- Centres the rear ball bearing of a small hollow-shaft motor and passes a spring's preload to it.
- Datum: the bearing's rear face.
- Bearing: 11 mm outside, 4 wide; its outer ring is 9.4 mm inside.
- Housing: a steel bore of 14.5 mm, in which the piece must slide.
- Shaft nut: turns with the shaft, starts at the datum, 8 mm across flats, 9.24 across corners.
- Wave washer: 14 x 11.4 mm, gives 8 N when pressed to 0.8 mm. It rests on a fixed face 2.0 mm behind the datum.
- The motor's winding ends 4.5 mm ahead of the datum.
- 300 needed a year.

Between bearing and fixed face there are 2.0 mm, and the washer needs 0.8 of them. That leaves a lip of 1.2 mm.

The lip has two neighbours to mind. Its bore of 9.8 mm clears the turning nut's corners by 0.28 mm and still bears on the outer ring, which starts at 9.4. The spring force therefore goes into the outer ring only.

Outside, 14.46 mm in a 14.5 mm bore lets the carrier slide and follow the spring. It reaches 2.5 mm forwards over the bearing, enough to hold it, and ends 2 mm short of the winding. The total length is 3.7 mm.

It is turned from 6061-T6, with seat and outside in one chucking so that they run true to each other. The rear edge is broken by only 0.2 mm, which leaves a face of 14.06 mm for the 14 mm washer.

The part in CadQuery (millimetres):

```python
"""Bearing carrier. z points to the rear from its front edge; the datum, the bearing's rear face, lies at z = 2.5."""

import cadquery as cq

EDGE, LEAD = 0.2, 0.3  # broken edge, lead-in
HOUSING_BORE = 14.5
LIP_BORE = 9.8
ROTOR_BEARING = (5, 6.6, 9.4, 11, 4)  # MR115: bore, inner ring, outer ring's bore, outside, width
SEAT_D = ROTOR_BEARING[3]
CARRIER_L, CARRIER_SEAT = 3.7, 2.5

d = HOUSING_BORE - 0.04
carrier = (
    cq.Workplane("XZ")
    .polyline([
        (SEAT_D / 2, LEAD),
        (SEAT_D / 2 + LEAD, 0),
        (d / 2 - LEAD, 0),
        (d / 2, LEAD),
        (d / 2, CARRIER_L - EDGE),
        (d / 2 - EDGE, CARRIER_L),
        (LIP_BORE / 2, CARRIER_L),
        (LIP_BORE / 2, CARRIER_SEAT),
        (SEAT_D / 2, CARRIER_SEAT),
    ])
    .close()
    .revolve(360, (0, 0, 0), (0, 1, 0))
)

result = carrier
```
